Two long beams carry a UAV's tail; design one that serves on both sides, 48 a year. Distances are from its front end, along its axis.

Three rings bored 95.5 mm sit round it, at 0 to 50, 180 to 230 and 415 to 465; the first two fit the wing's socket. Upright M8 bolts cross it at 18 and 198, and it must slide out for transport. The fin's spar, a 38.1 mm tube leaning 9° aft, enters from above, crosses the axis at 2,187 and stands on the floor inside. Cables run inside from the front end and leave through the top at 2,320. The fin's skin closes round it as a sleeve, full width until 2,480. The tail pushes up or down with 570 N at about 2,300. Stiffness matters as much as strength, and it stands out in all weathers.

A stock round tube does nearly everything here: it bends equally in all directions, resists twist, takes plain round rings and carries the cables. So the boom is 95.25 mm 6061 tube with a 1.6 mm wall, sawn to 2,460 mm, drilled and painted. It weighs about 3.1 kg.

The worst section is at the second bolt, where the holes lie in the most stressed fibres. There 570 N x 2.1 m = 1.2 kN m gives about 125 MPa, half the alloy's yield. At the tail the load bends it by about 49 mm, which has to be checked for flutter.

The fin spar's hole is 38.5 mm and drilled at 9°, only in the top wall, so the floor stays whole for the spar to stand on. Bolt holes are 8.2 mm. The cables leave through 16 mm on the same top line. All holes lie on the tube's plane of symmetry, so left and right are the same piece.

The part in build123d (millimetres):

```python
"""Boom."""

import math
from build123d import *

BOOM_Y, BOOM_Z, BOOM_D, BOOM_WALL = 800, 755, 95.25, 1.6
BOOM_FROM = 2480
BOOM_TO = 4940
FIN_SWEEP, FIN_HINGE_X = 9, 4872  # the hinge line, where it crosses the boom's axis
RING_X = (2480, 2660, 2895)
RING_HOLE = 18
TAIL_SPAR_D = 38.1
TAIL_SPAR_AHEAD = 205
LOOM_HOLE = 16


def sin(degrees):
    return math.sin(math.radians(degrees))


def cos(degrees):
    return math.cos(math.radians(degrees))


def solve(f, low, high):
    """Where f changes its sign between low and high."""
    rising = f(high) > 0
    for _ in range(36):
        middle = (low + high) / 2
        low, high = (low, middle) if (f(middle) > 0) == rising else (middle, high)
    return low


RIGHT = 1


class Frame:
    """Axes in which parts are placed. They may be left-handed: a part that is its own mirror image then serves both sides."""

    def __init__(self, origin=(0, 0, 0), x=(1, 0, 0), y=(0, 1, 0), z=(0, 0, 1)):
        self.origin, self.x, self.y, self.z = map(Vector, (origin, x, y, z))

    def way(self, x, y, z):
        return self.x * x + self.y * y + self.z * z

    def point(self, x=0, y=0, z=0):
        return self.origin + self.way(x, y, z)

    def within(self, origin=(0, 0, 0), x=(1, 0, 0), y=(0, 1, 0), z=(0, 0, 1)):
        return Frame(self.point(*origin), self.way(*x), self.way(*y), self.way(*z))

    def pitched(self, angle, origin=(0, 0, 0)):
        """Turned about y, so that x dips toward -z."""
        return self.within(origin, x=(cos(angle), 0, -sin(angle)), z=(sin(angle), 0, cos(angle)))

    def axial(self, at=(0, 0, 0), z=(0, 0, 1), x=None):
        """Place of a part that is symmetric about its own XZ plane."""
        x = x or ((1, 0, 0) if abs(tuple(z)[0]) < 0.9 else (0, 1, 0))
        z, x = self.way(*z).normalized(), self.way(*x)
        return Plane(self.point(*at), x_dir=x - z * x.dot(z), z_dir=z).location

    def flat(self, at=(0, 0, 0), x=(1, 0, 0), y=(0, 0, 1)):
        """Place of a plate that is drawn about its own XY plane."""
        return Plane(self.point(*at), x_dir=self.way(*x), z_dir=self.way(*x).cross(self.way(*y))).location


def side_frame(side):
    return Frame(y=(0, side, 0))


def fin_frame(side):
    """On the rudder's hinge: y up along it, z outboard."""
    return side_frame(side).within((FIN_HINGE_X, BOOM_Y, BOOM_Z), (cos(FIN_SWEEP), 0, -sin(FIN_SWEEP)), (sin(FIN_SWEEP), 0, cos(FIN_SWEEP)), (0, 1, 0))


PITCH = {3: 0.5, 4: 0.7, 5: 0.8, 6: 1, 8: 1.25, 10: 1.5, 12: 1.75, 16: 2, 20: 1.5, 22: 1.5, 30: 2}


def hole(at, along, d, depth, kind="drill"):
    """A hole from a point of a face. Kinds: drill, ream, tap (all through) and blind (tapped)."""
    return {"at": Vector(at), "along": Vector(along).normalized(), "d": d, "depth": depth, "kind": kind}


def bore(holes):
    """Takes the holes out of the part that is being built."""
    for h in holes:
        start, d = Plane(h["at"] - h["along"], z_dir=h["along"]), h["d"]
        add(Solid.make_cylinder(d / 2, h["depth"] + 1, start), mode=Mode.SUBTRACT)
        if h["kind"] == "blind":
            add(Solid.make_cylinder((d - PITCH[d]) / 2, h["depth"] + 1 + 2 * PITCH[d], start), mode=Mode.SUBTRACT)


FIN_SPAR_X = -TAIL_SPAR_AHEAD * cos(FIN_SWEEP)


def boom_bolt_holes(d, start):
    """Across a tube that lies along z from the aircraft's x = start."""
    return [hole((way * d / 2, 0, x + RING_HOLE - start), (-way, 0, 0), 8.2, 6) for x in RING_X[:2] for way in (1, -1)]


BOOM_LOOM_X = 4800
SPAR_HOLE = TAIL_SPAR_D + 0.4
FIN_SPAR_AXIS = fin_frame(RIGHT).within((FIN_SPAR_X, 0, 0))


def boom_holes():
    """The boom lies along z, with its top toward +x."""
    y = solve(lambda y: FIN_SPAR_AXIS.point(0, y).Z - BOOM_Z - BOOM_D / 2 - 3, -90, 90)
    mouth = FIN_SPAR_AXIS.point(0, y) - Vector(BOOM_FROM, 0, BOOM_Z)
    spar = hole((mouth.Z, 0, mouth.X), (-cos(FIN_SWEEP), 0, -sin(FIN_SWEEP)), SPAR_HOLE, 16)
    return [*boom_bolt_holes(BOOM_D, BOOM_FROM), spar, hole((BOOM_D / 2, 0, BOOM_LOOM_X - BOOM_FROM), (-1, 0, 0), LOOM_HOLE, 8)]


d = BOOM_D
wall = BOOM_WALL
length = BOOM_TO - BOOM_FROM
across = boom_holes()

with BuildPart() as tube:
    with BuildSketch():
        Circle(d / 2)
        if wall:
            Circle(d / 2 - wall, mode=Mode.SUBTRACT)
    extrude(amount=length)
    bore(across)

result = tube.part
```
